In a darkfield objective, parallel light arrives as a ring 20.5 to 23.5 mm across, and most of it must be turned onto the specimen from outside the lens's 23.6 degree imaging cone. Zero is a ledge in the body, positive toward the specimen, which lies on the axis at 19.8: the ledge steps from a 26.4 channel behind to a 27.5 bore, 1.2 deep, and a clamp ring presses at 1.5 and has a 25.4 bore from there to 5.9. The lens barrel stands inside, 18 across to 5.8, then 15.4 to 7.6. The part also carries a glass diffuser ring, 24.3 across and 1 thick, on its rear side, and fitting it backward must be obvious; 2,000 a year.

Parallel light meets at one point after a paraboloid, so the reflecting face is a slice of one, focused on the specimen with a focal length of 1.75. It runs from 23.5 to 21 across and sends light in at 33 to 37 degrees, well outside the 23.6 degree cone and just clear of the barrel's front edge.

One circular arc follows that slice within 0.001, open to the tool. It can be fine-turned in aluminium 6061-T6, polished and vacuum-coated, with no glass grinding.

A flange 27.42 across and 1.5 thick sits on the ledge with 0.04 round it and stands 0.3 out of its bore, so the clamp ring bears on it. The front part is 25.2 across, to enter that ring.

Behind, a 26.2 spigot holds the diffuser in a recess 24.6 across and 1.2 deep. The spigot is too wide for the clamp ring's 25.4 bore, so a reversed mirror holds the ring 1.5 proud.

The part in build123d (millimetres):

```python
"""Ring mirror. The part's z = 0 is the rear end of its spigot, 1.5 behind the ledge, and +z is toward the specimen.
FOCUS_Z, MIRROR_SEAT_Z (the ledge) and MIRROR_Z are measured from the rear end of the body."""

from build123d import *

MOUNT_L = 4.5
PARFOCAL = 45
FOCUS_Z = MOUNT_L + PARFOCAL
EDGE = 0.15
MIRROR_PLAY = 0.08
HUB_D = 20.5
SLOT_W = 1.5
INLET_D = HUB_D + 2 * SLOT_W
MIRROR_SEAT_D = 27.5
MIRROR_SEAT_Z = 29.7
SPIGOT_D, SPIGOT_L, RECESS_D, RECESS_L = 26.2, 1.5, 24.6, 1.2
MIRROR_L, MIRROR_D, MIRROR_FLANGE_L = 7.3, 25.2, 1.5
MIRROR_Z = MIRROR_SEAT_Z - SPIGOT_L
MIRROR_F, MIRROR_MOUTH_D = 1.75, 21  # a paraboloid about the specimen: light arrives at 33 to 37 degrees


def mirror_point(d):
    """The mirror's (diameter, z) at diameter d."""
    return d, FOCUS_Z + MIRROR_F - d**2 / (16 * MIRROR_F) - MIRROR_Z


MIRROR_OUT = [(SPIGOT_D, 0, EDGE), (SPIGOT_D, SPIGOT_L), (MIRROR_SEAT_D - MIRROR_PLAY, SPIGOT_L, EDGE),
              (MIRROR_SEAT_D - MIRROR_PLAY, SPIGOT_L + MIRROR_FLANGE_L, EDGE), (MIRROR_D, SPIGOT_L + MIRROR_FLANGE_L), (MIRROR_D, MIRROR_L, EDGE)]
MIRROR_RECESS = [(RECESS_D, 0, EDGE), (RECESS_D, RECESS_L), (INLET_D, RECESS_L)]
MIRROR_ARC = [mirror_point(d) for d in (INLET_D, (INLET_D + MIRROR_MOUTH_D) / 2, MIRROR_MOUTH_D)]


def chamfered(points):
    """An outline as (radius, z), each chamfered corner replaced by its two ends."""
    corners = [Vector(p[0] / 2, p[1]) for p in points]
    result = []
    for i, (point, corner) in enumerate(zip(points, corners)):
        beside = corners[i - 1], corners[(i + 1) % len(corners)]
        result += [corner + (other - corner).normalized() * point[2] for other in beside] if point[2:] else [corner]
    return [(v.X, v.Y) for v in result]


with BuildPart() as mirror:
    with BuildSketch(Plane.XZ):
        with BuildLine():
            Polyline(chamfered([MIRROR_ARC[0], *MIRROR_RECESS[::-1], *MIRROR_OUT, MIRROR_ARC[-1]]))
            ThreePointArc(*chamfered(MIRROR_ARC))
        make_face()
    revolve(axis=Axis.Z)

result = mirror.part
```
